A tracked robot base carries its electrics low between its two motors. This part holds them on the frame.

Datum: x = 0 on the machine's centre line, y forward, z = 0 on top of two steel cross tubes. The tubes are 40 wide, with centres at y = 120 and y = 195.

- Controller stack, 108 wide: M5 screws from above at (±42, 29) and (±42, 229).
- Junction block: M5 screws at (±36, 388).
- Contactor: M5 screws at (−121, 345) and (−49, 345).
- Deck posts rise from the tubes at x = ±83; keep 20 mm clear round them.
- The motors end at y = 291; ahead of that the sides are free.
- A technician may pull up on the junction block's leads with 100 N.
- Mud and rain reach it from below. Everything is screwed on from above, with nothing held underneath.
- 150 a year.

Everything here lies in one plane, so a flat plate will do: S235, laser-cut, welded to both tubes and powder-coated with the frame.

The main strip is 112 wide and runs from y = 20 to 406, which passes between the deck posts. The contactor doesn't fit on that strip, so a wing 40 long reaches out to x = −135, ahead of the motor.

The thickness comes from the pull on the leads. The front overhangs the tube, and a window leaves two strips of 20 there. At y = 262 the moment is 100 N × 126 mm = 12.6 N m, and 40 × 5² / 6 = 167 mm³ gives 76 MPa. A 3 mm plate would see 210 MPa, close to yield.

Five millimetres also holds an M5 thread, so all eight holes are tapped and no nut is needed underneath. Three windows of 72 × 40 take out weight between the fixing points.

The part in build123d (millimetres):

```python
"""Controller tray."""

from build123d import *

TRAY_T = 5
BAY_STUD = 36
CASE_L = 174
CASE_Y = 42
FOOT_SCREW_X, FOOT_HOLE_Y = 42, 13
CONTROLLER_TRAY = (112, 20, 406)  # width, from y, to y
CONTACTOR_AT, CONTACTOR_WING = (-85, 345), (100, 40)  # on a wing of the tray
JUNCTION_Y = 388
JUNCTION_HOLE = 36
CUT = Mode.SUBTRACT


def controller_tray_taps():
    feet = [(s * FOOT_SCREW_X, y) for s in (-1, 1) for y in (CASE_Y - FOOT_HOLE_Y, CASE_Y + CASE_L + FOOT_HOLE_Y)]
    return feet + [(s * JUNCTION_HOLE, JUNCTION_Y) for s in (-1, 1)] + [(CONTACTOR_AT[0] + s * BAY_STUD, CONTACTOR_AT[1]) for s in (-1, 1)]


width, rear, front = CONTROLLER_TRAY
with BuildPart() as tray:
    with BuildSketch():
        with Locations((0, (rear + front) / 2)):
            RectangleRounded(width, front - rear, 6)
        with Locations(CONTACTOR_AT):
            RectangleRounded(*CONTACTOR_WING, 6)
        fillet([v for v in vertices() if abs(v.X + width / 2) < 1e-3 and abs(v.Y - CONTACTOR_AT[1]) < CONTACTOR_WING[1] / 2 + 1], 6)
        with Locations((0, 70), (0, 272), (0, 332)):  # windows
            RectangleRounded(72, 40, 10, mode=CUT)
        with Locations(controller_tray_taps()):
            Circle(5 / 2, mode=CUT)
    extrude(amount=TRAY_T)

result = tray.part
```
